- The light-guiding shade of a bedside wall lamp, tilted by hand about a level axis 120 mm from the wall. Datum: where the shade's own axis crosses that pivot axis.
- It hangs between two legs whose inner faces are 63.5 mm either side; leave about 5 mm a side there for the bearings.
- Bearings: on the pivot axis, a keyed nylon neck passes through each side, 11.6 mm round with three flats (10.4 mm between the side pair, the third 5.2 mm from centre toward the mouth). 15 mm faces squeeze the wall with 135 N.
- Top: an M10 lamp tube, 9 mm across two flats, passes through on the shade's axis between a 13 mm nut and an 18 mm washer. It must not turn. Cord pull: 60 N.
- The bulb's tip hangs 111 mm below the top's inner face, and must end 50 mm inside the mouth.
- The top stays within 57 mm of the pivot axis.
- Mouth under 170 mm; weight moment when level under 0.2 N m.
- 20,000 a year.

A bell of 0.6 mm DC01, 150 mm at the mouth and 176 mm high, puts the bulb's tip 64 mm inside. The pivot sits 49 mm below the crown, which leaves the centre of gravity only 41 mm from the axis: 0.35 kg × 9.81 × 0.041 = 0.14 N m.

The blank is about 307 mm across, roughly twice the mouth and 2.6 times the width at the pivots, too much for one draw. So it is drawn in three stages, with a wall opening 7.5 degrees a side and a 44 mm dome radius. The crown keeps a flat 26 mm across for nut and washer. At the pivots the bell is 117 mm wide, 5.2 mm short of each leg.

All holes are pierced after drawing. The crown hole, 10.4 x 9.4 mm, has two flats that key the tube; the side holes follow the necks' three flats. Each has 0.4 mm of play, part of which the powder coat fills. The trimmed rim is linished round, since hands hold it.

CAD program (FreeCAD, mm):

```python
"""Shade."""

import math

import FreeCAD as App
import Part
from FreeCAD import Vector

MOUTH_D = 150
SHADE_H = 176
TAPER = 7.5  # degrees a side
DOME_R = 44
SHADE_T = 0.6
RIM_R = 0.25  # the trimmed edge is linished round
CROWN_Z = 49  # crown above the pivot axis
CROWN_PLAY = 0.4  # round the lamp tube, before the coat
RIM_Z = CROWN_Z - SHADE_H
NECK_D, NECK_FLATS = 11.6, 10.4  # three flats key the bearings' nylon necks to the shade, one way only
NECK_CORNER_R = 1.5
NECK_PLAY = 0.4  # in the shade, before the coat
TUBE_D = 10
TUBE_FLATS = 9


def tan(degrees):
    return math.tan(math.radians(degrees))


def bell(inset=0, past=0):
    """The solid within the shade's outer face, drawn in by inset and run on past the rim."""
    mouth = MOUTH_D / 2 - inset / math.cos(math.radians(TAPER))
    top, bottom = CROWN_Z - inset, RIM_Z - past
    r = DOME_R - inset
    # centre of the dome's arc, tangent to the wall and the crown
    x = mouth - (SHADE_H - inset) * tan(TAPER) - r * tan((90 - TAPER) / 2)
    z = top - r
    wall, middle = math.radians(TAPER), math.radians((90 + TAPER) / 2)
    dome_start = Vector(x + r * math.cos(wall), 0, z + r * math.sin(wall))
    dome_middle = Vector(x + r * math.cos(middle), 0, z + r * math.sin(middle))
    dome_end = Vector(x, 0, top)
    dome = Part.Arc(dome_start, dome_middle, dome_end).toShape()
    sides = Part.makePolygon([
        dome_end,
        Vector(0, 0, top),
        Vector(0, 0, bottom),
        Vector(mouth + past * tan(TAPER), 0, bottom),
        dome_start,
    ])
    profile = Part.Face(Part.Wire([dome, sides]))
    return profile.revolve(Vector(0, 0, 0), Vector(0, 0, 1), 360)


def tube_cutter(length, play=0):
    flats = TUBE_FLATS + play
    tube = Part.makeCylinder((TUBE_D + play) / 2, length)
    return tube.common(Part.makeBox(flats, 2 * TUBE_D, length, Vector(-flats / 2, -TUBE_D, 0)))


def neck_cutter(length, play=0):
    """The bearing's nylon neck; its round side, +z, points to the crown."""
    flats = NECK_FLATS + play
    keyed = Part.makeBox(2 * length, flats, 2 * NECK_D, Vector(-length, -flats / 2, -flats / 2))
    neck = Part.makeCylinder((NECK_D + play) / 2, 2 * length, Vector(0, 0, -length))
    neck = neck.rotated(Vector(0, 0, 0), Vector(0, 1, 0), 90).common(keyed)
    corners = [e for e in neck.Edges if e.BoundBox.XLength > length / 2]
    return neck.makeFillet(NECK_CORNER_R + play / 2, corners)


shade = bell().cut(bell(SHADE_T, 1))
rim = [e for e in shade.Edges if e.CenterOfMass.z < RIM_Z + RIM_R]
shade = shade.makeFillet(RIM_R, rim)
shade = shade.cut(tube_cutter(2 * CROWN_Z, CROWN_PLAY))
shade = shade.cut(neck_cutter(MOUTH_D, NECK_PLAY))

result = shade
Part.show(result)
```
